One driven axle carries two wheels of a rail car and turns with them. Measured from the track's middle line, the inner rings of its two bearings have 40 mm bores and reach from 256 to 305 mm, with the balls at 286. The wheel hubs have 35 mm bores with 10 mm keyways and reach from 360 to 432 mm; the wheel load acts at 385. On one side a clamp coupling, bore 35 mm and 95 mm long, follows the hub, and the axle fills half of it. Each wheel carries 4.2 kN rolling and up to 7 kN standing. The motor brings 149 N m at its peak, the brake 200 N m; the gearmotor beyond the coupling then also pulls sideways with up to 1.7 kN, at 527 mm. The bearings sit on a welded frame that may be 3 mm out. Twelve are made a year.

I turn it from 45 mm C45 bar and leave the bar's own surface between the bearings. Only the seats are ground, 40 mm for the bearings and 35 mm for wheels and coupling, so every part slides on from its own end.

Bending peaks at the balls, 99 mm from the wheel's load. On 40 mm, 4.2 kN gives 66 MPa rolling and 7 kN gives 110 MPa standing. The gearmotor's pull, 241 mm out, adds up to 65 MPa to the rolling value. Standing, that is modest for C45. Rolling, the bending reverses with every turn. Where the bearing seats meet the 45 mm bar, up to 128 MPa is left; a sharp corner would about double it, to some 260 MPa, while C45 of this size endures about 230. So the seats run out into the bar on a 10 mm radius, which adds only about 30% and makes it some 170 MPa. The wheels' steps, with up to 92 MPa on 35 mm, have a 0.8 mm radius, which the 1 mm chamfers of the hub bores clear; even doubled, that is 185 MPa.

The 10 mm radii begin 3 mm inside the bearing rings, which leaves the play for the frame. The wheels stop against the step from 40 to 35 mm. On the plain side the axle ends 1 mm inside the hub, and an M10 thread in its end lets a washer draw the wheel home. On the other side it runs on to the coupling's middle.

Two 50 mm keys drive the wheels and a 36 mm key the coupling, all in line.

The part in FreeCAD (millimetres):

```python
"""Drive axle, along z from its plain end to the coupling's middle; the track's middle line lies at z = 431."""

import math

import FreeCAD as App
import Part
from FreeCAD import Vector

GAUGE = 770
GIRDER_U = 322
PAD_T = 15
WHEEL_W = 50
HUB_L = 22
AXLE_D, AXLE_BAR_D, WHEEL_BORE = 40, 45, 35
SLIP = 0.01  # taken off a ground seat: h6
AXLE_FLOAT = 3  # between the seat's radius and the bearing, for the welding of the frame; the grub screws locate the axle
RUN_OUT_R, WHEEL_STEP_R = 10, 0.8  # the bending reverses with every turn, so no step has a sharp corner; the hub bores' chamfers of 1 clear the smaller radius
WHEEL_U = GAUGE / 2 - WHEEL_W / 2
HUB_END_U = WHEEL_U + WHEEL_W + HUB_L
AXLE_END_U = HUB_END_U - 1  # the end washer draws the wheel against its shoulder
AXLE_KEY, AXLE_KEY_U = (10, 8, 50, 5), 396  # DIN 6885: width, height, length, depth in the shaft
COUPLING_L = 95
COUPLING_KEY = (10, 8, 36, 5)
COUPLING_U = HUB_END_U + COUPLING_L / 2
UCF208 = {"middle": 21, "ring_l": 49, "ring_short": 19}
BEARING_U = GIRDER_U - PAD_T
SHOULDER_U = BEARING_U - (UCF208["middle"] - UCF208["ring_short"] + UCF208["ring_l"]) - AXLE_FLOAT
COARSE = {3: 0.5, 4: 0.7, 5: 0.8, 6: 1, 8: 1.25, 10: 1.5, 12: 1.75, 14: 2, 16: 2, 20: 2.5}
MOUTH = 1
LEAD = 1
PZ = Vector(0, 0, 1)
NZ = Vector(0, 0, -1)
SIDES = (-1, 1)  # toward the plain end and toward the coupling


def tap_drill(d):
    return round(d - COARSE.get(d, 0), 1)


def pilot_depth(d, depth):
    return depth + 3 * COARSE[d]


def tapped_hole(d, depth, z, along):
    """The cutters for a blind tapped hole on the axis, with a chamfered mouth."""
    start = Vector(0, 0, z)
    pilot, deep = tap_drill(d), pilot_depth(d, depth)
    return [
        Part.makeCylinder(d / 2, depth, start, along),
        Part.makeCylinder(pilot / 2, deep, start, along),
        Part.makeCone(pilot / 2, 0, 0.3 * pilot, start + along * deep, along),
        Part.makeCone(d / 2 + MOUTH, d / 2, MOUTH, start, along),
    ]


def keyway(key, d, z):
    """The pocket for a parallel key in the +x side of a shaft on z."""
    width, height, length, depth = key
    x, r = d / 2 - depth, width / 2
    low, high = z - length / 2 + r, z + length / 2 - r
    outline = Part.Wire([
        Part.LineSegment(Vector(x, r, low), Vector(x, r, high)).toShape(),
        Part.Arc(Vector(x, r, high), Vector(x, 0, high + r), Vector(x, -r, high)).toShape(),
        Part.LineSegment(Vector(x, -r, high), Vector(x, -r, low)).toShape(),
        Part.Arc(Vector(x, -r, low), Vector(x, 0, low - r), Vector(x, r, low)).toShape(),
    ])
    return Part.Face(outline).extrude(Vector(height, 0, 0))


END_THREAD, END_THREAD_L = 10, 24
WHEEL_SEAT_R, BEARING_SEAT_R, BAR_R = (WHEEL_BORE - SLIP) / 2, (AXLE_D - SLIP) / 2, AXLE_BAR_D / 2
AXLE_L = AXLE_END_U + COUPLING_U
DRIVE_KEYWAYS = [(AXLE_KEY, WHEEL_BORE, AXLE_END_U + side * AXLE_KEY_U) for side in SIDES]
DRIVE_KEYWAYS.append((COUPLING_KEY, WHEEL_BORE, AXLE_END_U + COUPLING_U - COUPLING_L / 4))


def half_profile(side, end):
    """The edges from the axis at one end of the axle to the bar, and the point where they meet the bar."""
    wheel = AXLE_END_U + side * WHEEL_U
    shoulder = AXLE_END_U + side * SHOULDER_U

    # the end with its lead-in chamfer, and the wheel seat
    seat_end = Vector(WHEEL_SEAT_R, 0, wheel + side * WHEEL_STEP_R)
    edges = Part.makePolygon([
        Vector(0, 0, end),
        Vector(WHEEL_SEAT_R - LEAD, 0, end),
        Vector(WHEEL_SEAT_R, 0, end - side * LEAD),
        seat_end,
    ]).Edges

    # the rounded wheel step, and the bearing seat
    step = Vector(WHEEL_SEAT_R + WHEEL_STEP_R, 0, wheel)
    c = WHEEL_STEP_R * (1 - math.sqrt(0.5))
    edges.append(Part.Arc(seat_end, Vector(WHEEL_SEAT_R + c, 0, wheel + side * c), step).toShape())
    run_out = Vector(BEARING_SEAT_R, 0, shoulder)
    edges += Part.makePolygon([step, Vector(BEARING_SEAT_R, 0, wheel), run_out]).Edges

    # the bearing seats run out into the bar
    x = BEARING_SEAT_R + RUN_OUT_R
    angle = math.acos((x - BAR_R) / RUN_OUT_R)
    middle = Vector(x - RUN_OUT_R * math.cos(angle / 2), 0, shoulder - side * RUN_OUT_R * math.sin(angle / 2))
    bar_end = Vector(BAR_R, 0, shoulder - side * RUN_OUT_R * math.sin(angle))
    edges.append(Part.Arc(run_out, middle, bar_end).toShape())
    return edges, bar_end


plain_half, bar_start = half_profile(-1, 0)
coupling_half, bar_end = half_profile(1, AXLE_L)
bar = Part.LineSegment(bar_start, bar_end).toShape()
axis = Part.LineSegment(Vector(0, 0, AXLE_L), Vector(0, 0, 0)).toShape()
profile = Part.Face(Part.Wire(plain_half + [bar] + coupling_half[::-1] + [axis]))
shaft = profile.revolve(Vector(0, 0, 0), PZ, 360)

for z, along in ((AXLE_L, NZ), (0, PZ)):
    for cutter in tapped_hole(END_THREAD, END_THREAD_L, z, along):
        shaft = shaft.cut(cutter)
for pocket in DRIVE_KEYWAYS:
    shaft = shaft.cut(keyway(*pocket))

result = shaft.removeSplitter()
Part.show(result)
```
